Each arm of our drone ends in a square boss, and the motor has to stand just beyond it. Design the piece between them; it also carries the speed controller.

Datum: the motor's upright axis where it crosses the arm's axis, x outward. The boss is 35.9 mm square, from x -42 to -30, with M3 threads in both sides at x -36, 8 mm above and below the axis. The motor's flat underside is at 21 up, with four M4 threads on a 32 mm circle, at 45 degrees to the arm. From its middle hang a 10 mm washer and a screw head, 2.7 mm down, which turn. A loose spring washer, 15.8 x 12.8 mm, must be kept in. Phase leads come down at x 22, y 5, in a 10.5 mm grommet. The controller has M3 threads in its -y side at x -6 and 14, 4 below the axis. A cover takes one M3 screw a side at x -21, level with the axis.

Thrust is 100 N and torque 3 N m. That's 250 pieces a year.

A channel, open below, fits all of this: its web carries the motor, its sides grip the boss and the controller hangs inside. I mill it from 50 x 40 mm 6061-T6 bar, 74 mm long, with a flat cutter from below, and drill and tap it. That turns most of the bar into chips, 0.34 kg a piece. But 42 x 34 x 3 mm channel isn't a stock size, a die of our own doesn't pay for under 20 m a year, and an extruded channel's inside can vary by more than the boss's 0.1 mm of play.

The inside is 36 mm wide, 0.1 more than the boss. Four M3 screws through the sides hold it.

Strength doesn't decide the wall. At the boss's end thrust gives 100 x 30 = 3,000 N mm, which is about 2 MPa in this section. What 3 mm does give is six turns of M3 thread for the cover's screws, so they need no nuts.

The hole under the motor is 12 mm. That clears the turning 10 mm washer by 1 mm all round, yet it is smaller than the spring washer's bore, so the web backs the spring.

CAD program (CadQuery, mm):

```python
"""Motor bracket."""

import cadquery as cq

CLEARANCE = {2.5: 2.9, 3: 3.4, 4: 4.5, 5: 5.5, 6: 6.4}
TUBE_TIP = -50
BAND_L = 8
BOSS_L = 12
BRACKET_W, BRACKET_H, BRACKET_T, BRACKET_END, BRACKET_SCREW_Z = 42, 34, 3, 32, 8
CONTROLLER_SCREWS = [(-6, -4), (14, -4)]  # x, z
BRACKET_START = TUBE_TIP + BAND_L
POD_SCREW_X = -21
MOTOR_Z = 21
MOTOR_PCD = 32
PHASE_HOLE = (22, 5)
RETAINER_HOLE = 12
LEAD_HOLE_D = 10.5

BRACKET_SCREW_X = BRACKET_START + BOSS_L / 2
BRACKET_SCREWS = [(BRACKET_SCREW_X, BRACKET_SCREW_Z), (BRACKET_SCREW_X, -BRACKET_SCREW_Z)]

length = BRACKET_END - BRACKET_START
base = cq.Workplane("XY", origin=(BRACKET_START, 0, MOTOR_Z - BRACKET_H))
top = cq.Workplane("XY", origin=(0, 0, MOTOR_Z))
side = cq.Workplane("XZ", origin=(0, -BRACKET_W / 2, 0))

bracket = (
    base.box(length, BRACKET_W, BRACKET_H, centered=(False, True, False))
    .cut(base.box(length, BRACKET_W - 2 * BRACKET_T, BRACKET_H - BRACKET_T, centered=(False, True, False)))
)

# motor plate
bracket = (
    bracket.copyWorkplane(top)
    .polarArray(MOTOR_PCD / 2, 45, 360, 4)
    .hole(CLEARANCE[4], BRACKET_T)
    .pushPoints([(0, 0)])
    .hole(RETAINER_HOLE, BRACKET_T)
    .pushPoints([PHASE_HOLE])
    .hole(LEAD_HOLE_D, BRACKET_T)
)

# the controller screws go through one side, the others through both
bracket = (
    bracket.copyWorkplane(side)
    .pushPoints(CONTROLLER_SCREWS)
    .hole(CLEARANCE[3], BRACKET_T)
    .pushPoints(BRACKET_SCREWS)
    .hole(CLEARANCE[3], BRACKET_W)
    .pushPoints([(POD_SCREW_X, 0)])
    .hole(3, BRACKET_W)
)

result = bracket
```
